- Holds a brass brush sleeve in an earthed aluminium motor housing and insulates it at 165 V.
- All positions are radii from the motor's axis. The sleeve is 8 x 20 outside, with the 20 along the motor's shaft, and runs from 46.5 to 80.5; its inner end must keep 1.5 off a spinning commutator.
- Housing: a 27 bore through a wall whose inside is at about 80, then a 30 counterbore from 90 outward. A 3 mm half hole beside the bore, 13.3 off centre toward the motor's rear and down to 84, is there to set the angle.
- An M22 x 1.5 screw with a plain nose, 18 across and 3 long, must press a 0.6 contact plate onto the sleeve's outer end.
- A sealing cap rests at 99.5. Its four sprung fingers, 23.8 over the barbs, hook under an edge at 93.
- Carbon dust, heat, brush changes by hand.
- 16,000 a year.

Heat and voltage call for a thermoset, so this is bakelite, moulded round the sleeve. Four drilled dimples in the brass fill with resin and key the sleeve against pulling out.

The shoulder at radius 90 sets the sleeve's depth, and so the 1.5 mm gap. A small rib under it drops into the half hole and squares the brush to the commutator bars. The shank is 26.75 mm, which leaves room for adhesive in the 27 mm bore. It covers the sleeve's corners by about 2.5 mm.

The nose reaches in to radius 68, well past the housing wall. Dust would have to bridge more than 10 mm of surface to reach earth.

The M22 x 1.5 thread is cut 7 mm deep after moulding. Above it the mouth is 23 mm, with a 24.2 mm groove under the edge at 93 for the barbs. Cutting that groove afterwards spares the mould a collapsing core.

The model, in CadQuery:

```python
"""Brush holder. z is the distance from the motor's axis; y runs along the shaft, toward the drive end."""

import math
import cadquery as cq

BOND_PLAY = 0.25  # round a moulding that is bonded
COMM_D = 90
CAP_BORE = 30
HOLDER_BORE = 27
HOLDER_SEAT = 90
CLOCK_D, CLOCK_Y, CLOCK_END = 3, -13.3, 84  # half a hole in the seat's wall squares the brush to the bars
SLEEVE_W = 8
SLEEVE_H = 20
SLEEVE_L = 34
SLEEVE_R = COMM_D / 2 + 1.5
SLEEVE_END = SLEEVE_R + SLEEVE_L
DIMPLE_D, DIMPLE_DEPTH, DIMPLE_Y, DIMPLE_R = 3, 0.9, 5, 74  # four drill points key the sleeve in its moulding
HOLDER_NOSE, HOLDER_HEAD, HOLDER_MOUTH, HOLDER_DRAFT = 68, 9.5, 23, 0.6
PLUG_D = 22
PLUG_PITCH = 1.5
HOLDER_THREAD = 7
CATCH_D, CATCH_L = 24.2, 3  # the barbs' groove in the holder


def taper(length):
    return length * math.tan(math.radians(HOLDER_DRAFT))


def chamfered(outline):
    """The outline with each marked corner replaced by the two ends of its chamfer."""
    points = []
    for k, (r, z, *size) in enumerate(outline):
        for other in (outline[k - 1], outline[(k + 1) % len(outline)]) if size else ():
            part = size[0] / math.dist((r, z), other[:2])
            points.append((r + (other[0] - r) * part, z + (other[1] - z) * part))
        if not size:
            points.append((r, z))
    return points


def sleeve_outside():
    outside = (
        cq.Workplane("XY", origin=(0, 0, SLEEVE_R))
        .box(SLEEVE_W, SLEEVE_H, SLEEVE_L, centered=(True, True, False))
    )
    for side in (1, -1):
        for y in (DIMPLE_Y, -DIMPLE_Y):
            dimple = cq.Solid.makeCone(
                DIMPLE_D / 2, 0, DIMPLE_DEPTH,
                cq.Vector(side * SLEEVE_W / 2, y, DIMPLE_R), cq.Vector(-side, 0, 0),
            )
            outside = outside.cut(cq.Workplane(obj=dimple))
    return outside


def holder_moulding():
    """Moulded round its sleeve; the head's shoulder sets the gap to the commutator, and the rib under it the angle."""
    top, shank, head = HOLDER_SEAT + HOLDER_HEAD, (HOLDER_BORE - BOND_PLAY) / 2, CAP_BORE / 2 - 0.15
    core, mouth, rib = (PLUG_D - PLUG_PITCH) / 2, HOLDER_MOUTH / 2, (CLOCK_D - 0.1) / 2
    outline = [
        (0, HOLDER_NOSE),
        (shank - taper(HOLDER_SEAT - HOLDER_NOSE), HOLDER_NOSE, 1),
        (shank, HOLDER_SEAT),
        (head, HOLDER_SEAT),
        (head - taper(HOLDER_HEAD), top),
        (mouth + taper(HOLDER_HEAD - CATCH_L), top, 0.4),
        (mouth - taper(CATCH_L), HOLDER_SEAT),
        (core + 0.1, HOLDER_SEAT),
        (core, SLEEVE_END),
        (0, SLEEVE_END),
    ]
    body = cq.Workplane("XZ").polyline(chamfered(outline)).close().revolve(360, (0, 0, 0), (0, 1, 0))
    length = HOLDER_SEAT - CLOCK_END - 1
    clock = cq.Solid.makeCone(rib - taper(length), rib, length, cq.Vector(0, CLOCK_Y, HOLDER_SEAT - length))
    return body.union(cq.Workplane(obj=clock)).cut(sleeve_outside())


seat = cq.Workplane("XY", origin=(0, 0, HOLDER_SEAT))
result = (
    holder_moulding()
    .cut(seat.circle(PLUG_D / 2).extrude(-HOLDER_THREAD))
    .cut(seat.circle(CATCH_D / 2).extrude(CATCH_L))
)
```
